Each end of a permanent-magnet rotor needs a plate that closes the core and gives somewhere to correct its balance to G2.5 at 3,500 rpm. The core is 45 mm across, its magnets reach 52 mm, and the rotor must slip through a 54 mm bore. The plate sits on a 24.04 mm shaft seat and grips two 4 mm rods, opposite each other at 17.25 mm radius, which hold the core together. At the front, a 3 mm pin stands out of the shaft to 13.5 mm radius, square to the rods, and must fix the core's angle. The plate must not draw flux from the magnets' ends. It runs at 125 C, and 10,000 are made a year.

Steel would short-circuit the magnets at their ends, so the plate is brass C260. It is stamped 4 mm thick, and its bore and rod holes are then reamed. At 51 mm across it backs the magnets almost to their crowns and still clears the 54 mm bore by 1.5 mm all round.

Brass outgrows the steel shaft: 24 × 8.5e-6 × 105 = 0.02 mm at 125 C, half of its 0.04 mm fit. The rods therefore hold the plate as well, pressed into 3.98 mm holes.

Four free 4 mm holes between the rods take the balancing weights. A notch 3.2 mm wide reaches 14 mm radius and drops over the shaft's pin with 0.1 mm on each side. Both ends use the same plate, so there is one die.

The part in FreeCAD (millimetres):

```python
"""Balance plate. Both plates grip the rods in the two holes along x; their free holes take the balancing weights."""

from math import cos, radians, sin
import FreeCAD as App
import Part
from FreeCAD import Vector

plate_d, plate_t, plate_holes = 51, 4, 8
rod_d = 4
rod_r = 17.25
rod_fit = 0.02  # m6 in P7: the rods hold both plates, whose brass outgrows the shaft when hot
plate_notch_w = 3.2
plate_notch_top = 14
core_seat_d = 24


def polar(r, angle):
    return Vector(r * cos(radians(angle)), r * sin(radians(angle)), 0)


plate_hole_angles = [a for a in range(0, 360, 360 // plate_holes) if a % 180 != 90]


def plate_notch():
    notch = Part.makeBox(plate_notch_w, plate_t, plate_t, Vector(-plate_notch_w / 2, plate_notch_top - plate_t, 0))
    return notch.makeFillet(0.5, [e for e in notch.Edges if e.BoundBox.ZLength > plate_t / 2])


plate = Part.makeCylinder(plate_d / 2, plate_t)
plate = plate.cut(Part.makeCylinder(core_seat_d / 2, plate_t))
plate = plate.cut(plate_notch())
for a in (0, 180):
    plate = plate.cut(Part.makeCylinder((rod_d - rod_fit) / 2, plate_t, polar(rod_r, a)))
for a in plate_hole_angles:
    if a % 180:
        plate = plate.cut(Part.makeCylinder(rod_d / 2, plate_t, polar(rod_r, a)))

result = plate.removeSplitter()
Part.show(result)
```
